Design the common terminal for the middle pole of a changeover switch, which takes 250 A at 690 V AC from a pair of rotating knives to an M10 cable lug. Measured from the shaft axis, the knives are 16 mm wide, reach 50 mm out and close on the terminal at 45° to either side of vertical; they stand 2.4 mm apart and must be spread by 0.6 mm, for which their long edges are bevelled on the inside to a 4.6 mm mouth, and when off they lie level. The terminal is clamped in a housing seam above a rotor of 19 mm radius, in a chamber reaching 43 mm to each side and 43.1 mm up, around an 11 mm insulating sleeve centred 31.5 mm up, and leaves through the top wall to a lug bolt at 75.5 mm. Fault current is 14 kA behind fuses, the air is dusty and up to 40 °C, and 20,000 a year are wanted.

The same terminal must meet the knives on two sides, so its head has two lobes, 82 mm across in all. Each covers the knife end from about 34 mm out to its tip. The part is flat and is blanked from 3 mm copper strip, the thickness that spreads the knives by 0.6 mm.

The bar above the head is 25 mm wide and carries 250 / 75 = 3.3 A/mm². The short arms to the lobes are 19 mm deep and carry 250 / 57 = 4.4 A/mm².

The lobes start 24 mm above the shaft, 16 mm clear of the level knives' edges. In the middle the head comes down to 20 mm, just clear of the rotor. That leaves 5.9 mm of copper under the 11.3 mm sleeve hole, where a straight edge at 24 mm would leave 1.9 mm.

The head's shoulders sit under the housing's top wall, so a cable cannot pull the terminal out. The pad has an 11 mm hole for the M10 bolt. Tumbling removes burrs that would scrape the knives, and silver plating keeps the contact resistance low.

The part in CadQuery (millimetres):

```python
"""Top terminal."""

import cadquery as cq

AXIS = 88  # shaft to the ends of the terminals
PLAY = 0.15
BAR_W, BAR_T, BOLT_HOLE, BOLT_END = 25, 3, 11, 12.5
PAD = [(BAR_W / 2, 43, 0.5), (BAR_W / 2, AXIS, 0.5)]
TOP_TERMINAL = [(12, 20, 3), (16, 24, 3), (29, 24, 5), (41, 26, 5), (41, 43, 4), *PAD]  # two-lobed common contact
RODS = [(0, 31.5), (0, -38.5)]
SLEEVE_D = 11
SLEEVE_HOLE = (*RODS[0], SLEEVE_D + 2 * PLAY)


def whole(half):
    return [*half, *[(-x, y, r) for x, y, r in reversed(half)]]


corners = whole(TOP_TERMINAL)
hole_x, hole_y, hole_d = SLEEVE_HOLE

bar = (
    cq.Workplane("XY")
    .polyline([(x, y) for x, y, _ in corners])
    .close()
    .moveTo(0, AXIS - BOLT_END)
    .circle(BOLT_HOLE / 2)
    .moveTo(hole_x, hole_y)
    .circle(hole_d / 2)
    .extrude(BAR_T / 2, both=True)
)
for x, y, r in corners:
    bar = bar.edges(cq.selectors.NearestToPointSelector((x, y, 0))).fillet(r)

result = bar
```
